- Job: fills the root of a quadcopter's hollow arm where two bolts clamp it to the frame, and guides the arm's wires out.
- Datum: midway between the bolts on the arm's axis, x outward.
- Arm: aluminium tube, 24 × 20 mm outside with 3 mm corners, 20.4 × 16.4 mm inside with 1.2 mm corners. It ends at x = -22.
- Bolts: M3, vertical, at x = -15 and +15.
- Load: up to 2.9 kN of bolt pull in a hard landing, squeezing the tube's top and bottom walls.
- Wires: a harness is drawn in from the outer end with its plugs on. The motor plug is 13 × 5.2 mm and 13.5 mm long; a thin light lead with a small plug runs beside it. Nothing may chafe on the tube's cut end.
- 240 a year.

The insert has to be solid under the bolts and open beside them. I put a 5.6 mm web down the middle, with the 3.2 mm bolt holes through it, and leave a channel of 6.3 × 14.3 mm on each side. The motor plug passes one channel on edge; the light lead takes the other.

In a hard landing the web has roughly 90 to 100 mm² near each bolt, so 2.9 kN presses it to about 30 MPa, which PA12 stands.

The plugs arrive from the outer end, so the web runs out there into a wedge that ends in a 1 mm nose, and the channel walls flare over the last 2 mm. At the root a 1 mm flange covers the tube's cut edge and sets the depth.

The body is 0.3 mm smaller than the bore, which leaves room for epoxy. Wedge, funnel and twin channels would be awkward to mill, and 240 a year doesn't pay for a mould, so it is printed in nylon.

CAD program (build123d, mm):

```python
"""Boom insert. Props the boom's root under both bolts and keeps the leads off the tube's edge. Each channel passes a motor plug on edge; a wedge and a funnel lead it in."""

import math
from build123d import *

CUT = Mode.SUBTRACT
M3_CLEAR = 3.2
BOOM_W, BOOM_H, BOOM_R, BOOM_WALL = 24, 20, 3, 1.8
BOOM_TAIL = 22
CLAMP_BOLTS = 30
PRINT_PLAY = 0.3


def tapered_bar(a, ra, b, rb):
    """Two circles and the tangents between them, as a face."""
    a, b = Vector(a), Vector(b)
    way = (b - a).normalized()
    lean = (ra - rb) / (b - a).length
    left, right = (way * lean + Vector(-way.Y, way.X) * side * math.sqrt(1 - lean ** 2) for side in (1, -1))
    return Face(Wire([Edge.make_line(a + right * ra, b + right * rb), Edge.make_three_point_arc(b + right * rb, b + way * rb, b + left * rb),
                      Edge.make_line(b + left * rb, a + left * ra), Edge.make_three_point_arc(a + left * ra, a - way * ra, a + right * ra)]))


BORE_W, BORE_H, BORE_R = BOOM_W - 2 * BOOM_WALL, BOOM_H - 2 * BOOM_WALL, BOOM_R - BOOM_WALL
LINER_WEB, LINER_WALL, LINER_NOSE = 5.6, 0.9, 10
CHANNEL = ((BORE_W - PRINT_PLAY - LINER_WEB) / 2 - LINER_WALL, BORE_H - PRINT_PLAY - 2 * LINER_WALL)

with BuildPart() as part:
    for size, radius, length in (((BOOM_W - 1, BOOM_H - 1), BOOM_R, -1), ((BORE_W - PRINT_PLAY, BORE_H - PRINT_PLAY), BORE_R, 2 * BOOM_TAIL)):
        with BuildSketch(Plane.YZ.offset(-BOOM_TAIL)):
            RectangleRounded(*size, radius)
        extrude(amount=length)
    chamfer(part.faces().sort_by(Axis.X)[-1].edges(), LINER_WALL / 3)
    for x, wall in ((BOOM_TAIL - 2, LINER_WALL), (BOOM_TAIL, LINER_WALL * 0.6)):
        with BuildSketch(Plane.YZ.offset(x)):
            RectangleRounded(BORE_W - PRINT_PLAY - 2 * wall, BORE_H - PRINT_PLAY - 2 * wall, 1)
    loft(mode=CUT)
    with BuildSketch(Plane.YZ.offset(BOOM_TAIL)):
        RectangleRounded(2 * CHANNEL[0] + LINER_WEB, CHANNEL[1], 1)
    extrude(amount=-2 * BOOM_TAIL - 1, mode=CUT)
    with BuildSketch():
        add(tapered_bar((-CLAMP_BOLTS / 2, 0), LINER_WEB / 2, (CLAMP_BOLTS / 2, 0), LINER_WEB / 2))
        add(tapered_bar((CLAMP_BOLTS / 2, 0), LINER_WEB / 2, (CLAMP_BOLTS / 2 + LINER_NOSE, 0), 0.5))
    extrude(amount=CHANNEL[1] / 2 + LINER_WALL / 3, both=True)
    with GridLocations(CLAMP_BOLTS, 0, 2, 1):
        Cylinder(M3_CLEAR / 2, BORE_H, mode=CUT)

result = part.part
```
